Design the shaft of a 2 kW servo motor, 2000 rpm at most. Datum: the motor's mounting face, x = 0, positive toward the encoder.

What sits on it, from the drive end:
- customer's hub: 35 +0.01/0, from x = -79 to a shoulder at x = -3
- rubber lip seal for 38 mm, pushed on from the front, x = -2 to 5
- ball bearing, bore 40, x = 9 to 32, which must locate the shaft both ways
- rotor core, bore 45, x = 38.75 to 119.25, which passes on 44 N m without a key
- ball bearing, bore 25, x = 139 to 156, free to slide in its housing
- encoder coupling, bore 8, x = 157.5 to 165.5

The hub brings 1470 N across the shaft's end and 490 N along it. All seats must run true to each other. We build 3,000 a year.

Nominal bending stress is highest at the 35 mm shoulder: 32 × 1470 × 76 / (π × 35³) = 27 MPa. Plain C45 carries that easily, even with the sharp corner, and its seal land can be hardened.

- A 50 mm collar from x = 32 to 38.75 stops the front bearing on one side and the core on the other. Everything behind it is smaller, so core and rear bearing slide on from the rear.
- A circlip groove, 37.5 mm across, ends at x = 9 and holds the front bearing against inward thrust.
- The core seat is 45.05 mm. The 0.05 of grip, made hot, replaces a key.
- Bearing seats are 40.01 and 25.01 for a light press.
- A cone from 36.6 to 38 mm leads the seal's lip on without cutting it.

It is turned from bar in two chuckings. All seats are then ground between the centre holes in its ends, which makes them run true.

The model, in CadQuery:

```python
"""Shaft, built along Z: z is the brief's x, with 0 at the mounting face and positive toward the encoder. Names that end in _X are places on it."""

import math
import cadquery as cq

NOSE_X = -2
SEAL_W = 7
LEAD = 0.5  # lead-in chamfer of seats, spigots and shaft ends
STACK_X, SHEETS, SHEET_T = 44, 140, 0.5
STACK_L = SHEETS * SHEET_T
MIDDLE_X = STACK_X + STACK_L / 2
MAGNET_L = 35
SPACER_T = 2
MAGNET_SEAT_L = 2 * MAGNET_L + SPACER_T + 0.5
CORE_BORE = 45
CORE_GRIP = 0.05
RING_W = 4
CORE_L = MAGNET_SEAT_L + 2 * RING_W
CORE_X = MIDDLE_X - CORE_L / 2
FRONT_BEARING, FRONT_BEARING_X = (40, 90, 23), 9  # 6308, fixed
REAR_BEARING, REAR_BEARING_X = (25, 62, 17), 139  # 6305, floating
FRONT_SHOULDER_X = FRONT_BEARING_X + FRONT_BEARING[2]
SHAFT_D, SHAFT_OUT, SHOULDER_X = 35, 79, -3
SEAL_LEAD_D, SEAL_LEAD_L = 36.6, 1.5  # 25 degree lead-in of the seal's land
SEAL_LAND_D, COLLAR_D, NECK_D, BEARING_GRIP = 38, 50, 32, 0.01  # k5 seats
CLIP_D = 37.5
CLIP_GROOVE = 1.85
STUB_D, STUB_X, STUB_END_X, STUB_PLAY = 8, 157.5, 165.5, 0.02
CENTRE_D, STUB_CENTRE_D = 6, 2.5  # centre holes in the shaft's ends


def half_section(points):
    """A closed outline through (r, z) points, to be revolved about Z."""
    return cq.Workplane("XZ").polyline(points).close()


SEAL_STOP_X = NOSE_X + SEAL_W


def stepped(steps, end):
    """(radius, z) contour of a shaft through (diameter, from z) steps, with a lead-in at each outer corner."""
    points = []
    for k, (d, z0) in enumerate(steps):
        before = steps[k - 1][0] if k else 0
        after, z1 = steps[k + 1] if k + 1 < len(steps) else (0, end)
        points += [(d / 2 - LEAD, z0), (d / 2, z0 + LEAD)] if before < d else [(d / 2, z0)]
        points += [(d / 2, z1 - LEAD), (d / 2 - LEAD, z1)] if after < d else [(d / 2, z1)]
    return points


SHAFT_STEPS = [(SHAFT_D + 0.005, -SHAFT_OUT), (SEAL_LAND_D, SHOULDER_X), (FRONT_BEARING[0] + BEARING_GRIP, SEAL_STOP_X + 0.5), (COLLAR_D, FRONT_SHOULDER_X), (CORE_BORE + CORE_GRIP, CORE_X),
               (NECK_D, CORE_X + CORE_L), (REAR_BEARING[0] + BEARING_GRIP, REAR_BEARING_X), (STUB_D - STUB_PLAY, STUB_X)]
SEAL_LEAD = [(SEAL_LEAD_D / 2, SHOULDER_X), (SEAL_LAND_D / 2, SHOULDER_X + SEAL_LEAD_L)]
CENTRE_DEPTH, STUB_CENTRE_DEPTH = (d / 2 / math.tan(math.radians(30)) for d in (CENTRE_D, STUB_CENTRE_D))

shaft = half_section(
    [(0, CENTRE_DEPTH - SHAFT_OUT), (CENTRE_D / 2, -SHAFT_OUT), *stepped(SHAFT_STEPS, STUB_END_X), (STUB_CENTRE_D / 2, STUB_END_X), (0, STUB_END_X - STUB_CENTRE_DEPTH)]
).revolve(360, (0, 0), (0, 1))

# circlip groove
groove = cq.Workplane("XY", origin=(0, 0, FRONT_BEARING_X)).circle(COLLAR_D / 2).circle(CLIP_D / 2).extrude(-CLIP_GROOVE)
shaft = shaft.cut(groove)

seal_lead = half_section([*SEAL_LEAD, (SEAL_LAND_D / 2, SHOULDER_X)]).revolve(360, (0, 0), (0, 1))
shaft = shaft.cut(seal_lead)

result = shaft
```
